- Job: hold a rubber cable clamp low inside the hollow base of a welding robot. The clamp grips 17 leads, which twist ±170° above it.
- Datum: waist axis at floor level; x forward, y left, z up.
- Clamp: fits a 60 mm round hole in a 5 mm panel. Hole axis along x, centre at y 12, z 62, rear face at x −72.
- Base: two seats facing down at z 12, one on each side of an opening about 200 mm wide. Each is flat from 104 to 119 mm off the centre plane, and from x −119 to −81. M6 threads at x −109 and −91, y ±108.
- Nothing, screw heads included, may reach the floor at z 0.
- Load: allow 100 N along the leads at the clamp.
- Dry and indoors, with some dust.
- 1,500 a year.

The clamp stands upright and the seats lie flat, so the part is a strap across the opening with one tab bent up from it. Laser-cut S235, 5 mm thick, suits the clamp's groove and needs no tool of its own. It is painted black.

The strap is 236 × 36 mm and bridges both seats, with four 6.6 mm holes. Its underside lies at z 7, so M6 cap heads, 6 mm high, end 1 mm above the floor.

The tab is 84 mm wide and reaches z 104. That leaves 12 mm of steel beside and above the 60 mm hole. The bend has a 5 mm inside radius, equal to the thickness.

100 N at 50 mm above the strap's top gives 5,000 N mm. On 84 × 5²/6 = 350 mm³ that is 14 MPa, so stiffness and the clamp's groove set the thickness, not strength.

The part in build123d (millimetres):

```python
"""Waist bracket."""

import math
from collections import namedtuple
from build123d import *

def polar(radius, angle, centre=(0, 0)):
    return (centre[0] + radius * math.cos(math.radians(angle)), centre[1] + radius * math.sin(math.radians(angle)))


def grid(firsts, seconds, centre=(0, 0)):
    return [(centre[0] + a, centre[1] + b) for a in firsts for b in seconds]


def disc(centre, radius):
    """A circle, written like a rounded rectangle: from, to, from, to, corner radius."""
    return (centre[0] - radius, centre[0] + radius, centre[1] - radius, centre[1] + radius, radius)


class Side(namedtuple("Side", "way level")):
    """A face square to an axis: the way it looks and its coordinate. Points on it are the other two coordinates."""

    def under(self, depth):
        return Side(self.way, self.level - depth if self.way[0] == "+" else self.level + depth)

    def back(self):
        return Side({"+": "-", "-": "+"}[self.way[0]] + self.way[1], self.level)

    def point(self, on):
        k = "XYZ".index(self.way[1])
        return Vector(*on[:k], self.level, *on[k:])

    def plane(self, on=(0, 0), angle=0):
        origin = self.point(on)
        return Plane(origin, self.point(polar(1, angle, on)) - origin, origin - self.under(1).point(on))

    def at(self, on=(0, 0), angle=0):
        return self.plane(on, angle).location


Thread = namedtuple("Thread", "pitch clearance counterbore head key")
METRIC = {3: Thread(0.5, 3.4, 6.5, 5.5, 2.5), 4: Thread(0.7, 4.5, 8, 7, 3), 5: Thread(0.8, 5.5, 10, 8.5, 4),
          6: Thread(1, 6.6, 11, 10, 5), 8: Thread(1.25, 9, 14, 13, 6), 10: Thread(1.5, 11, 17.5, 16, 8),
          12: Thread(1.75, 13.5, 20, 18, 10)}
FLOOR = Side("-Z", 0)
WAIST_CLAMP = 60
WAIST_CLAMP_AT = (12, 62)
WAIST_CLAMP_FACE = Side("-X", -72)
WAIST_STRAP, STRAP_SEAT, STRAP_SCREWS = (-118, -82, -118, 118, 6), FLOOR.under(12), grid((-109, -91), (-108, 108))
BRACKET_THICK, BRACKET_BEND = 5, 5


def outline(side, points, radius=0):
    """A polygon on a side, with one corner radius or a list of them."""
    plane = side.plane()
    local = [plane.to_local_coords(side.point(p)) for p in points]
    if sum(a.cross(b).Z for a, b in zip(local, local[1:] + local[:1])) < 0:
        return outline(side, points[::-1], radius[::-1] if isinstance(radius, list) else radius)
    with BuildSketch(plane) as sketch:
        Polygon(*[(p.X, p.Y) for p in local], align=None)
        for corner, size in zip(local, radius if isinstance(radius, list) else [radius] * len(local)):
            if size:
                fillet(vertices().sort_by_distance(corner)[0], size)
    return sketch.sketch


def patches(side, areas):
    """Rounded rectangles and circles on a side, run together."""
    plane = side.plane()
    with BuildSketch(plane) as sketch:
        for a0, a1, b0, b1, radius in areas:
            with Locations(plane.to_local_coords(side.point(((a0 + a1) / 2, (b0 + b1) / 2)))):
                if math.isclose(a1 - a0, 2 * radius) and math.isclose(b1 - b0, 2 * radius):
                    Circle(radius)
                elif math.isclose(a1 - a0, 2 * radius):
                    SlotOverall(b1 - b0, a1 - a0, rotation=90)
                elif math.isclose(b1 - b0, 2 * radius):
                    SlotOverall(a1 - a0, b1 - b0)
                else:
                    RectangleRounded(a1 - a0, b1 - b0, radius)
    return sketch.sketch


def plate(side, area, thickness):
    extrude(patches(side, [area]), amount=thickness, dir=side.plane().z_dir)


def cut_out(side, areas, thickness):
    """Openings that the laser cuts with the outline."""
    extrude(patches(side, areas), amount=thickness, dir=-side.plane().z_dir, mode=Mode.SUBTRACT)


def holes(points, size):
    return [disc(p, METRIC[size].clearance / 2) for p in points]


(y, z), x, t, top, half = WAIST_CLAMP_AT, WAIST_CLAMP_FACE.level, BRACKET_THICK, STRAP_SEAT.level, WAIST_CLAMP / 2 + 12
with BuildPart() as bracket:
    plate(STRAP_SEAT, WAIST_STRAP, t)
    angle = [(WAIST_STRAP[1], top - t), (x + t, top - t), (x + t, z + half), (x, z + half), (x, top), (WAIST_STRAP[1], top)]
    extrude(outline(Side("+Y", y), angle, [0, BRACKET_BEND + t, 0, 0, BRACKET_BEND, 0]), amount=half, both=True)
    cut_out(WAIST_CLAMP_FACE, [disc(WAIST_CLAMP_AT, WAIST_CLAMP / 2)], t)
    cut_out(STRAP_SEAT.back(), holes(STRAP_SCREWS, 6), t)

result = bracket.part
```
